A servo shuts a small gripper by pushing a link, and opens it by pulling. This lever takes the link's force to the right-hand jaw, below which it is mounted.

Coordinates from the jaw's pivot, x along the finger, y towards the other jaw:
- Pivot: the jaw's own M3 screw reaches down through the lever, which turns on it.
- Finger: an M3 screw at (14.5, 0) comes from below, passes the lever and a spacer, and holds in the jaw.
- Link: its M3 pin, fixed in the link, must sit 14 mm from the pivot, at 75° from the finger on the side away from the other jaw.
- The finger's inner edge is at y = 3.5. Past it is the block being gripped.

The link pushes or pulls with up to 39 N when the servo stalls at the shut end of its travel, at 9.3 mm from the pivot. The piece should be see-through and need no tooling. 2,000 are made a year.

Three holes decide the shape. The link's pin is at (3.6, -13.5), so I run one leg from it to the pivot and one to the finger's screw. With both feet pinned, the V works as two struts rather than as a bending arm. No third leg is needed, since the jaw closes the triangle.

The leg to the finger lies 11.3 mm from the pivot and carries 39 x 9.3 / 11.3 = 32 N. The leg to the pivot carries more, about 48 N. At its hole, 7 mm of width less 3.2 mm leaves 11.4 mm² in 3 mm sheet, so the stress is 4.2 MPa. Acrylic takes that easily, and the laser cuts the piece in one pass.

All three holes are 3.2 mm, because every screw holds in a neighbour. The 7 mm width ends flush with the finger's inner edge and leaves the block free. The corner between the legs has a 1.5 mm fillet against cracks.

CAD program (CadQuery, mm):

```python
"""Jaw lever. Screwed under the right jaw's finger and turning on the same pivot, it holds the link's pin out to the side of the finger."""

import math
import cadquery as cq

SHEET = 3                      # order it sorted to 0.1: the gripper's layers allow no more
CLEAR_D = 3.2                  # an M3 screw runs in this hole
ROD_W = 7
JAW_PIN = 14.5
LEVER_ARM, LEVER_ANGLE = 14, 75                                        # the link's pin on the jaw lever: from the jaw's pivot, outward of the finger


def polar(start, length, angle):
    return start[0] + length * math.cos(math.radians(angle)), start[1] + length * math.sin(math.radians(angle))


def bearing(a, b):
    return math.degrees(math.atan2(b[1] - a[1], b[0] - a[0]))


def bar(start, end, width):
    return (
        cq.Workplane("XY")
        .center((start[0] + end[0]) / 2, (start[1] + end[1]) / 2)
        .slot2D(math.dist(start, end) + width, width, bearing(start, end))
        .extrude(SHEET)
    )


finger, knee = (JAW_PIN, 0), polar((0, 0), LEVER_ARM, -LEVER_ANGLE)
holes = cq.Workplane("XY").pushPoints([(0, 0), finger, knee]).circle(CLEAR_D / 2).extrude(SHEET)

lever = (
    bar(knee, (0, 0), ROD_W)
    .union(bar(knee, finger, ROD_W))
    .edges("|Z")
    .edges(cq.selectors.NearestToPointSelector((JAW_PIN / 2, knee[1] / 2, SHEET / 2)))
    .fillet(1.5)
    .cut(holes)
)

result = lever
```
